A cable tray runs beside a robot's floor track and needs brackets to carry it. Measure from the outer face of the track's beam, which is upright and reaches from 40 to 200 mm above the floor. The tray is a sheet channel 200 wide. Its flat bottom lies 100 mm above the floor, between 200 and 400 mm out from the beam. It has 6.6 mm holes at 218 and 382 mm out, for M5 screws put in from above.

The tray with its cable chain is light, but somebody will step on it: count on 1 kN at the outer edge. Nobody can reach underneath once the track is down. Six brackets per track, 900 a year.

This is a cantilever 400 mm long with 1 kN at its tip, so 400 N m at the beam. Square tube of 40 x 40 x 5 in S235 has, with its rounded corners, a section modulus of about 6,100 mm³, which gives 66 MPa. It also resists the twist when a foot lands beside its middle.

The tube is sawn square and welded to the beam with its top at 100 mm, where the tray lies flat on it. It ends level with the tray's outer edge, so nothing sticks out to trip over.

Two M5 threads go through the top wall only, at 218 and 382 mm from the beam. The 5 mm wall gives six turns of thread, so no nut has to be held from below.

The model, in CadQuery:

```python
"""Tray arm. Its origin is the tube's middle: the beam's face is at y = -200, and z is up."""

import cadquery as cq

BEAM_W = 120
BEAM_X = 490
BEAM_OUT = BEAM_X + BEAM_W / 2
TRAY_X = -850
TRAY_ARM, TRAY_ARM_WALL, TRAY_ARM_LENGTH, TRAY_SCREW_X = 40, 5, 400, 82


def box_tube(w, h, wall, length):
    """A hollow section (EN 10219) along y, about its own middle."""
    outer = cq.Workplane("XZ").rect(w, h).extrude(length / 2, both=True).edges("|Y").fillet(2 * wall)
    inner = (
        cq.Workplane("XZ")
        .rect(w - 2 * wall, h - 2 * wall)
        .extrude(length / 2, both=True)
        .edges("|Y")
        .fillet(wall)
    )
    return outer.cut(inner)


TRAY_ARM_X = -BEAM_OUT - TRAY_ARM_LENGTH / 2


def make_tray_arm():
    taps = (
        cq.Workplane("XY", origin=(0, TRAY_ARM_X - TRAY_X, TRAY_ARM / 2))
        .pushPoints([(0, -TRAY_SCREW_X), (0, TRAY_SCREW_X)])
        .circle(5 / 2)
        .extrude(-TRAY_ARM_WALL)
    )
    return box_tube(TRAY_ARM, TRAY_ARM, TRAY_ARM_WALL, TRAY_ARM_LENGTH).cut(taps)


result = make_tray_arm()
```
